The cap closes the top of a soft gripper finger and presses its rubber rim down on a metal plug inside. With the finger's top face as datum, the finger measures 27 x 32 mm with 3.5 mm corners and has a 17 x 23 mm opening; through it the plug's boss, 15 x 21 mm with 3 mm corners, rises to +0.8 mm, and a 10 mm threaded stud goes on to +6 mm. Under the rim, which is 2.5 mm thick when free, the plug's 22 x 28 mm rib has its top at -1.9 mm, for a squeeze of 0.6 mm. A 3 mm nut on a washer, 15 mm across and 0.3 mm thick, must fit on that stud above the cap, which has to fix how far the rim is squeezed, keep its own heading on the plug and bear about 380 N from the rubber; 1,600 are used each year.

Squeeze must not depend on how hard the nut is tightened, so metal has to meet metal. A pocket 0.8 mm deep in the underside lands on the plug's boss when the underside is at the datum, with the rim squeezed from 2.5 to 1.9 mm. At 15.2 x 21.2 mm it also stops the cap from turning.

Stud, nut and washer leave 2.7 mm; I use 2.5 mm, with 1.7 mm left above the pocket. The rubber acts about 5 mm outside the washer's 47 mm edge: 380 x 5 / 47 = 40 N mm per mm, or about 84 MPa in 1.7 mm. 6061-T6 takes that easily.

The outline repeats the finger's, 27 x 32 mm, so the whole rim is covered and no edge stands out. The upper edge has a 1 mm chamfer and the stud's hole is 10.3 mm. It is milled from plate, top first, and anodised.

The part in OpenSCAD (millimetres):

```openscad
// Cap.

$fn = 96;

CAP_L = 27;
CAP_W = 32;
CAP_R = 3.5;
BREAK = 0.3;  // lead-ins and broken edges
BOSS_L = 15;  // leaves the squeezed rim room to bulge
BOSS_W = 21;
BOSS_R = 3;
CAP_T = 2.5;
CAP_CHAMFER = 1;
CAP_POCKET = 0.8;
CAP_PLAY = 0.2;
CAP_HOLE = 10.3;

eps = 0.01;

// Rounded block on z = 0; its sides lean by grow from bottom to top.
module rounded_block(l, w, r, h, grow = 0) {
    hull()
        for (x = [-1, 1], y = [-1, 1])
            translate([x * (l / 2 - r), y * (w / 2 - r), 0])
                cylinder(h = h, r1 = r, r2 = r + grow);
}

module body() {
    hull() {
        rounded_block(CAP_L, CAP_W, CAP_R, CAP_T - CAP_CHAMFER);
        translate([0, 0, CAP_T - CAP_CHAMFER])
            rounded_block(CAP_L, CAP_W, CAP_R, CAP_CHAMFER, -CAP_CHAMFER);
    }
}

// clocks the cap on the plug
module pocket() {
    l = BOSS_L + CAP_PLAY;
    w = BOSS_W + CAP_PLAY;
    lead = BREAK + eps;

    translate([0, 0, -eps]) {
        rounded_block(l, w, BOSS_R, CAP_POCKET + eps);
        rounded_block(l + 2 * lead, w + 2 * lead, BOSS_R + lead, lead, -lead);
    }
}

module hole() {
    cylinder(h = CAP_T + eps, d = CAP_HOLE);
    translate([0, 0, CAP_POCKET - eps])
        cylinder(h = BREAK + eps, r1 = CAP_HOLE / 2 + BREAK + eps, r2 = CAP_HOLE / 2);
}

difference() {
    body();
    pocket();
    hole();
}
```
